Wrapped bundles leave a guarded machine through this panel. Positions are (from centreline, above floor), in mm.

- Posts at ±680, 50 wide; the neighbouring panes take their outer halves. Their pilot holes for this panel's 4.8 mm tapping screws lie at ±665, at heights 400, 1100 and 1800. Header top at 2010; the gap to the floor must stay under 180.
- Bundle: 454 wide, 335 high, on a belt at 1135.
- The conveyor's end passes through. Its drive and bearings need ±380, from 1035 to 1171.
- Light curtain: two bars, 35 wide and 590 long, centred at (±450, 1275), each with a 14 mm plug through the panel at its centre and a 4.8 mm tapping screw 287.5 above and below that. It watches heights 1010 to 1540; every opening must lie inside.
- Emergency stop at (-570, 1250) and air coupling at (550, 300), both M22.
- 20 a year.

This is a closing sheet with a shaped hole, so it stays flat: 2 mm DC01, laser-cut with all its openings. It spans 1,354 mm from post to post, 3 mm short of each post's middle, and runs from 170 to 2,005 mm above the floor.

One rectangle wide enough for the drive and high enough for the bundle would open more than needed. Two overlapping ones make a stepped window. The upper is 560 mm wide and ends at 1,530, which gives the bundle 53 mm at each side and 60 mm above. The lower is 840 mm wide, from 1,020 to 1,190, and clears the drive by 40 mm at the sides and 15 mm below. Both stay inside the curtain's field.

Holes of 22.5 mm take the stop and the air coupling, 16 mm holes the curtain's plugs, and four 3.8 mm holes its tapping screws. Six 5.5 mm holes along the sides take screws into the posts.

Without these 14 holes the sheet could be neither screwed to the posts nor fitted out. They go right through it:

- 22.5 mm at (-570, 1250) and (550, 300)
- 16 mm at (±450, 1275)
- 3.8 mm at (±450, 987.5) and (±450, 1562.5)
- 5.5 mm at (±665, 400), (±665, 1100) and (±665, 1800)

CAD program (CadQuery, mm):

```python
"""Exit panel."""

import cadquery as cq

PANEL = 2
GUARD_Z0 = 170
GUARD_Z1 = 1960
POST_H = 50
END_POST_X = 680
GUARD_TOP = GUARD_Z1 + POST_H
PANE_GAP = 3
EXIT_HALF = 280
EXIT_Z0 = 1020
EXIT_Z1 = 1530
EXIT_DRIVE_X = 420
EXIT_DRIVE_Z = 1190


def plate(x0, y0, x1, y1, radius):
    """A plate from corner to corner with rounded corners."""
    return (
        cq.Workplane("XY")
        .moveTo((x0 + x1) / 2, (y0 + y1) / 2)
        .rect(x1 - x0, y1 - y0)
        .extrude(PANEL)
        .edges("|Z")
        .fillet(radius)
    )


# The bundles leave through its window
piece = (
    plate(PANE_GAP - END_POST_X, GUARD_Z0, END_POST_X - PANE_GAP, GUARD_TOP - 5, 5)
    .cut(plate(-EXIT_HALF, EXIT_Z0 + 40, EXIT_HALF, EXIT_Z1, 30))
    .cut(plate(-EXIT_DRIVE_X, EXIT_Z0, EXIT_DRIVE_X, EXIT_DRIVE_Z, 30))
)

for d, spots in (
    (22.5, [(-570, 1250), (550, 300)]),  # emergency stop and air coupling
    (16, [(x, 1275) for x in (-450, 450)]),  # the curtain's plugs
    (3.8, [(x, y) for x in (-450, 450) for y in (987.5, 1562.5)]),  # the curtain's tapping screws
    (5.5, [(x, y) for x in (-665, 665) for y in (400, 1100, 1800)]),  # screws into the posts
):
    piece = piece.cut(cq.Workplane("XY").pushPoints(spots).circle(d / 2).extrude(PANEL))

result = piece
```
